- Large gear of a reduction stage in a small walking robot. Three identical stages follow each other, so 6 are needed a year.
- Mates with a brass pinion: 12 teeth, module 0.5, 20°, profile shift +0.3, face 4 to 5 mm, at 14.25 mm between centres.
- Ratio per stage: 3.75.
- Sits fast on the next pinion's knurled hub, 4.55 mm across and 3.3 mm long.
- The case's wall leaves a radius of 12.1 mm round the axis. The next shaft is 14.25 mm away: beside the first two wheels its pin sits in a boss 4.6 mm across, and beside the third runs the crankshaft's waist, 4.8 mm across.
- Worst torque 0.07 N m, in the slowest stage when a leg is held. The fastest turns at 2,400 rpm.
- Greased, closed case, room temperature. It should run quietly.

The ratio fixes 45 teeth: 12 × 3.75. With module 0.5 this fits the 14.25 mm centres exactly. The pinion's positive shift avoids undercut, so the wheel takes the opposite shift of -0.3 and the centre distance stays standard. The tip diameter is then 23.2 mm, 0.5 mm clear of the case's wall. The next shaft is closer: 14.25 - 11.6 - 2.3 = 0.35 mm is left at a boss and 14.25 - 11.6 - 2.4 = 0.25 mm at the crankshaft, which is enough, but the tips must not grow.

At 0.07 N m the tooth force is 0.07 / 0.01125 = 6.2 N. On a face 3 mm wide that is roughly 10 MPa at the tooth root, which acetal carries, and acetal runs quietly on brass. The 3 mm face also fits within the hub's 3.3 mm.

The blank is turned from 25 mm bar and the teeth are hobbed, which needs no mould for six pieces. The 4.5 mm bore is 0.05 mm smaller than the knurled hub, so it presses on and the knurl bites. Chamfers of 0.2 mm at both ends start the press from either side.

The model, in build123d:

```python
"""Wheel."""

import math
from build123d import *

MODULE, PINION_TEETH, WHEEL_TEETH, SHIFT, BACKLASH = 0.5, 12, 45, 0.3, 0.05  # this wheel serves three of the drive's four stages, which make 198 to 1 in all
WHEEL_WIDE = 3
WHEEL_BORE = 4.5
EASE = 0.2
UP = (0, 0, 1)
BELOW = (0, 0, -1)
ON_BASE = (Align.CENTER, Align.CENTER, Align.MIN)


def sin(degrees):
    return math.sin(math.radians(degrees))


def cos(degrees):
    return math.cos(math.radians(degrees))


def post(spots, d, z0, z1, mode=Mode.ADD):
    """Upright cylinders, or holes."""
    with Locations(*[(x, y, z0) for x, y in spots]):
        Cylinder(d / 2, z1 - z0, align=ON_BASE, mode=mode)


def lead_in(at, outward, d, size=0.3, mode=Mode.SUBTRACT):
    """A chamfer at the mouth of a bore."""
    with Locations(Plane(at, z_dir=outward).offset(-size)):
        Cone(d / 2, d / 2 + size, size, align=ON_BASE, mode=mode)


def tip_diameter(teeth):
    return MODULE * (teeth + 2 + (2 if teeth == PINION_TEETH else -2) * SHIFT)


def toothed(teeth):
    """Involute teeth of 20 degrees, the first on +x."""
    shift, pitch = SHIFT if teeth == PINION_TEETH else -SHIFT, MODULE * teeth / 2
    base, tip, root = pitch * cos(20), tip_diameter(teeth) / 2, pitch - MODULE * (1.25 - shift)
    involute = lambda r: math.tan(math.acos(base / r)) - math.acos(base / r)
    half_tooth = lambda r: math.degrees((math.pi / 2 + 2 * shift * sin(20) / cos(20)) / teeth - BACKLASH / (2 * pitch) + involute(pitch) - involute(max(r, base)))
    at = lambda r, turn, s: (r * cos(turn + s * half_tooth(r)), r * sin(turn + s * half_tooth(r)))
    with BuildLine() as tooth:
        Polyline(at(base, -360 / teeth, 1), at(root, -360 / teeth, 1), at(root, 0, -1), at(base, 0, -1))
        for s in (-1, 1):
            ThreePointArc(*[at(r, 0, s) for r in (base, (base + tip) / 2, tip)])
        Line(at(tip, 0, -1), at(tip, 0, 1))
    return Face(Wire([edge.rotate(Axis.Z, 360 * k / teeth) for k in range(teeth) for edge in tooth.edges()]))


teeth = WHEEL_TEETH
wide = WHEEL_WIDE
bore = WHEEL_BORE

with BuildPart() as part:
    extrude(toothed(teeth), amount=wide, dir=UP)
    post([(0, 0)], bore, 0, wide, Mode.SUBTRACT)
    lead_in((0, 0, 0), BELOW, bore, EASE)
    lead_in((0, 0, wide), UP, bore, EASE)

result = part.part
```
